Rain running down the wall of a sheet-steel substation must not reach the top of its double doors. We want a strip above each doorway that throws the water clear.

Take the top edge of the door frame and the plane of the wall as zero. The frame is 2000 mm wide and stands 3 mm out from the wall. The leaves are flush with it, some with louvre hoods out to 13 mm; the hinges reach 31 mm. The leaves swing outward, with their tops 54 mm below zero. On the side walls, ventilation louvres start 99 mm above zero and must stay open, and nothing may stand out more than 70 mm, because of the truck's width.

The strip carries no load but its own weight and some snow. It lives outdoors at -45 to 40 °C. Quantity: 360 a year.

The water has to leave the wall above the frame and fall in front of frame, leaves and hinges. The hinges reach furthest of these, 31 mm. I put the outer face of the lip at 51 mm, which clears them by 20 mm and stays inside the 70 mm limit.

The section is 2 mm DC01 with two bends, cut by laser and folded, so it needs no tool of its own. An upright flange lies flat on the wall and is welded there. From it the strip falls outward at about 30°, so water doesn't stand on it, and ends in a plumb lip from which it drips. The lip comes down to the frame's top edge and no lower, 54 mm above the swinging leaves. The flange ends 68 mm up, 31 mm short of the louvres.

It is 2000 mm long, so it covers the frame from edge to edge. It is painted together with the wall, after welding.

CAD program (CadQuery, mm):

```python
"""Drip strip."""

from math import atan2, tan
import cadquery as cq

SHEET = 2
PANEL_R = 4
OPEN_W = 1900
FRAME_FACE = 50

length = OPEN_W + 2 * FRAME_FACE

# Height from the middle line to the sheet's corners at the two equal bends
miter = SHEET / 2 * tan(atan2(50 - SHEET / 2, 42 - 14) / 2)

# Corners of the bends as (y, z)
upper_inside = (-SHEET, 42 + miter)
upper_outside = (0, 42 - miter)
lower_inside = (-50 + SHEET / 2, 14 - miter)
lower_outside = (-50 - SHEET / 2, 14 + miter)


def bend_edges(*corners):
    """Selects the long edges at the given (y, z) corners."""
    first, second = [cq.selectors.NearestToPointSelector((0, y, z)) for y, z in corners]
    return first + second


result = (
    cq.Workplane("YZ")
    .polyline([
        (0, 68),
        upper_outside,
        lower_inside,
        (-50 + SHEET / 2, 0),
        (-50 - SHEET / 2, 0),
        lower_outside,
        upper_inside,
        (-SHEET, 68),
    ])
    .close()
    .extrude(length / 2, both=True)
    .edges(bend_edges(upper_inside, lower_inside))
    .fillet(PANEL_R)
    .edges(bend_edges(upper_outside, lower_outside))
    .fillet(PANEL_R + SHEET)
)
```
